- The top plate of a gantry's carriage. Datum: its centre, x across the beam, y along it.
- Side plates support it at x = ±180, end plates at y = ±405.
- Two lifting housings stand on it: M12 screws at x = -90 and 150, y = ±180 and ±290; 10 mm dowels at (30, ±235). At peak they lift it with 14 kN in all at x = -90.
- A drive plate: M10 screws at x = -103 and 55, y = ±102. Its pinion, 110 mm across at (-50, 0), and a greasing pinion, 70 mm across at (-50, 80), are lowered through.
- Shock absorbers at x = 118 lie in the plate's own plane and reach 55 mm in from each end; their nuts are 76 mm across.
- M12 x 1 switches: (-60, ±375).
- Painted, coolant mist. 30 a year.

Nearly everything on the carriage is located by this plate, so it is one flat piece, 380 x 810 mm. It is laser-cut from S235, then drilled and tapped in a jig.

Uplift of 14 kN, 90 mm from one side support, makes about 0.95 kNm. Across the 630 mm left beside the central opening, 15 mm of thickness sees some 40 MPa. The same 15 mm gives the M12 screws more than a diameter of thread.

Two overlapping circles, 120 and 80 mm across, let the pinions through with 5 mm all round. They cut away less than one rectangle would.

The absorbers lie in the plate's plane, so each end has a notch, 84 mm wide and 58 deep. That clears the nut by 4 mm each side and the body's end by 3. The dowel holes are reamed to 9.98 mm, so the pins stay in this plate when a housing is lifted off.

The part in CadQuery (millimetres):

```python
"""Deck."""

import cadquery as cq

BEAM_TUBE = (200, 400, 8, 20)
BEAM_X = BEAM_TUBE[0] / 2
TRACK_WEB = 19
MODULE = 5
TEETH = 20
PITCH_R = MODULE * TEETH / 2
GREASER_TEETH = 12
GREASER_C = MODULE * (TEETH + GREASER_TEETH) / 2
ROLLER_H = 51
CAR_Y = 3100
CAR_L = 840
END_T = 15
CHEEK_X = BEAM_X + TRACK_WEB + ROLLER_H
CHEEK_T = 20
DECK_T = 15
DECK_X = CHEEK_X + CHEEK_T
DECK_L = CAR_L - 2 * END_T
ABSORBER_AT = (118, 3000)
ABSORBER_NOTCH = (84, 58)
DRIVE_SLOTS = [(x, y) for x in (-53, 105) for y in (-102, 102)]
LIMIT_X = -60
LIMIT_Y = 375
BAR_PITCH = 470
BAR_Y = (CAR_Y - BAR_PITCH / 2, CAR_Y + BAR_PITCH / 2)
HOUSE_SCREWS = [(x, y) for x in (-90, 150) for y in (-55, 55)]
DOWEL, DOWEL_X, DOWEL_GRIP = (10, 24), 30, 0.02

result = (
    cq.Workplane("XY")
    .rect(2 * DECK_X, DECK_L)
    .extrude(DECK_T)
    .faces(">Z")
    .workplane(origin=(0, 0, 0))
    # the travel pinion and its greaser are lowered through here
    .pushPoints([(-PITCH_R, 0)])
    .hole(2 * (PITCH_R + 2 * MODULE))
    .pushPoints([(-PITCH_R, GREASER_C)])
    .hole(2 * (GREASER_C - PITCH_R + 2 * MODULE))
    .pushPoints([(ABSORBER_AT[0], end * DECK_L / 2) for end in (-1, 1)])
    .rect(ABSORBER_NOTCH[0], 2 * ABSORBER_NOTCH[1])
    .cutBlind(-DECK_T)
    .pushPoints([(x, y - CAR_Y + b) for y in BAR_Y for x, b in HOUSE_SCREWS])
    .hole(12)
    .pushPoints([(DOWEL_X, y - CAR_Y) for y in BAR_Y])
    .hole(DOWEL[0] - DOWEL_GRIP)
    .pushPoints([(x - PITCH_R, y) for x, y in DRIVE_SLOTS])
    .hole(10)
    .pushPoints([(LIMIT_X, y) for y in (-LIMIT_Y, LIMIT_Y)])
    .hole(12)
)
```
